This plate joins a linear motor's 20 kg coil, fitted by hoist, to the machine table and carries its peak force of 2,600 N and about 234 W of heat; 500 are needed a year. From the table face at its screw pattern's middle, 14 M8 screws come from above in rows 124 mm apart at 60 mm pitch, and a steel core hangs with its top 25 mm below, on 18 M5 × 50 bolts at 20 mm pitch through its 40 mm height and two 6 mm dowels at ±183 mm. Winding heads start 17.5 mm off centre and rise to 17.5 mm below, the tracks' tops lie 20 mm below, a terminal block with an earth wire screws to the end at −200 mm by three M4 screws 15 mm apart, 8 mm down, and plate and core are cast together in resin at 80 °C.

Plate and core cool together from 80 °C, so the plate is steel too; aluminium would shrink about twice as much and bow the coil. It is milled from stress-relieved bright bar, ground and nickel plated.

The plate is 16 mm thick, which clears the winding heads by 1.5 mm and the tracks by 4 mm. A rib 20 mm wide reaches down to the core between the heads and carries its heat up. The M5 bolts engage it by 10 mm.

The middle 100 mm of the top is relieved by 1 mm. On top, only two lands, which hold the table screws, need grinding, and the plate can't rock on a high middle. The cost is less contact for the heat.

Three M10 threads for lifting eyes go right through the rib, each midway between two core bolts. The end face has three M4 threads for the block, and the rib's end one for the earth.

CAD program (FreeCAD, mm):

```python
"""Mounting plate. Origin: on the top face, at the middle of the hole pattern."""

import math
import FreeCAD as App
import Part
from FreeCAD import Vector

PITCH = {3: 0.5, 4: 0.7, 5: 0.8, 8: 1.25, 10: 1.5}
TAP_DRILL = {3: 2.5, 4: 3.3, 5: 4.2, 8: 6.8, 10: 8.5}
DRILL_POINT = 140
TAP_LEAD, DRILL_AHEAD = 3, 3  # pitches: a blind hole is tapped so far past its full thread, and drilled so far past the tap
MOUTH = 0.4  # countersink of each tapped or reamed hole
POLE_PITCH = 22.5
AXIS_Z = 38  # middle of magnets and core; all heights named _Z count up from the face that the tracks stand on, 83 below the table face
TOP_Z = 83
PLATE_L, PLATE_W, PLATE_T = 394.2, 149.8, 16
PLATE_CHAMFER = 1
RELIEF_W, RELIEF_DEPTH, RELIEF_CHAMFER = 100, 1, 0.8
TABLE_SCREW = 8
TABLE_HOLES, TABLE_PITCH, TABLE_ROWS = 7, 60, 124
FRONT_X = -200  # the connector end
LIFTING_XS = (-140, 0, 160)
LIFTING_SCREW = 10  # tapped right through the rib, for the 17 long shank of a DIN 580 M10 eye bolt
RIB_W = 20  # carries the core clear of the winding heads and draws its heat
RIB_SETBACK = 3  # resin covers the rib's far end
TEETH = 18
TOOTH_PITCH = POLE_PITCH * 8 / 9
TOOTH_XS = [(k - (TEETH - 1) / 2) * TOOTH_PITCH for k in range(TEETH)]
LAMINATIONS = 80
LAMINATION_T = 0.5
STACK_H = LAMINATIONS * LAMINATION_T
STACK_Z = AXIS_Z - STACK_H / 2
RIB_Z = STACK_Z + STACK_H
CORE_BOLT = 5
CORE_BOLT_HOLE = (CORE_BOLT, 11.5)
DOWEL_D, DOWEL_L = 6, 60  # ISO 2338 m6; they locate the stack, and lead the board that joins the windings, under the core, onto the ends of their wires
DOWEL_XS = (-183, 183)
DOWEL_Z = 6  # their lower ends, 1.7 below the ends of the windings' wires
DOWEL_SEAT = DOWEL_Z + DOWEL_L - RIB_Z  # reamed H7 and closed 0.016 by the nickel; the dowel is pressed down to the seat's floor
DOWEL_DRILL, DOWEL_DRILL_DEPTH = 5.8, 9.5
BLOCK_SCREW = 4
BLOCK_SCREW_YS, BLOCK_SCREW_Z = (-15, 0, 15), 75
BLOCK_SCREW_HOLE = (BLOCK_SCREW, 11)  # in the plate
EARTH_Y, EARTH_Z = 5, 62.5
EARTH_SCREW = 4
EARTH_HOLE = (EARTH_SCREW, 8)


def tapped(size, full):
    """A blind thread that is full to the depth given: its size, the depth of the tap's tip, and the drilled depth."""
    return size, full + TAP_LEAD * PITCH[size], full + (TAP_LEAD + DRILL_AHEAD) * PITCH[size]


def blind_hole(size, depth, drilled, drill=None):
    """The room of a countersunk blind thread or reamed seat, from z = 0 down."""
    r, core = size / 2, (drill or TAP_DRILL[size]) / 2
    point = core / math.tan(math.radians(DRILL_POINT / 2))
    profile = [(0, 0), (0, -drilled - point), (core, -drilled), (core, -depth), (r, -depth), (r, -MOUTH), (r + MOUTH, 0), (0, 0)]
    face = Part.Face(Part.makePolygon([Vector(x, 0, z) for x, z in profile]))
    return face.revolve(Vector(0, 0, 0), Vector(0, 0, 1), 360)


def through_hole(size, length, position):
    """The room of a countersunk through hole, from the position down."""
    down = Vector(0, 0, -1)
    hole = Part.makeCylinder(size / 2, length, position, down)
    return hole.fuse(Part.makeCone(size / 2 + MOUTH, size / 2, MOUTH, position, down))


rib = RIB_Z - TOP_Z
origin = Vector(0, 0, 0)
bolt, screw, earth = (blind_hole(*tapped(*h)) for h in (CORE_BOLT_HOLE, BLOCK_SCREW_HOLE, EARTH_HOLE))
seat = blind_hole(DOWEL_D, DOWEL_SEAT, DOWEL_DRILL_DEPTH, DOWEL_DRILL)

# right half of the plate's section, from the bottom up
half = [
    (PLATE_W / 2, -PLATE_T),
    (PLATE_W / 2, -PLATE_CHAMFER),
    (PLATE_W / 2 - PLATE_CHAMFER, 0),
    (RELIEF_W / 2 + RELIEF_CHAMFER, 0),
    (RELIEF_W / 2, -RELIEF_CHAMFER),
    (RELIEF_W / 2, -RELIEF_DEPTH),
]
section = half + [(-y, z) for y, z in reversed(half)]
points = [Vector(FRONT_X, y, z) for y, z in section + section[:1]]
plate = Part.Face(Part.makePolygon(points)).extrude(Vector(PLATE_L, 0, 0))
plate = plate.fuse(Part.makeBox(PLATE_L - RIB_SETBACK, RIB_W, -rib - PLATE_T, Vector(FRONT_X, -RIB_W / 2, rib)))
plate = plate.removeSplitter()

holes = []
for k in range(TABLE_HOLES):
    x = (k - (TABLE_HOLES - 1) / 2) * TABLE_PITCH
    for y in (-TABLE_ROWS / 2, TABLE_ROWS / 2):
        holes.append(through_hole(TABLE_SCREW, -rib, Vector(x, y, 0)))
for x in LIFTING_XS:
    holes.append(through_hole(LIFTING_SCREW, -rib, Vector(x, 0, -RELIEF_DEPTH)))

# holes up into the rib
bolt = bolt.rotated(origin, Vector(1, 0, 0), 180)
seat = seat.rotated(origin, Vector(1, 0, 0), 180)
holes += [bolt.translated(Vector(x, 0, rib)) for x in TOOTH_XS]
holes += [seat.translated(Vector(x, 0, rib)) for x in DOWEL_XS]

# holes into the connector end
screw = screw.rotated(origin, Vector(0, 1, 0), -90)
earth = earth.rotated(origin, Vector(0, 1, 0), -90)
holes += [screw.translated(Vector(FRONT_X, y, BLOCK_SCREW_Z - TOP_Z)) for y in BLOCK_SCREW_YS]
holes.append(earth.translated(Vector(FRONT_X, EARTH_Y, EARTH_Z - TOP_Z)))

result = plate.cut(holes)
Part.show(result)
```
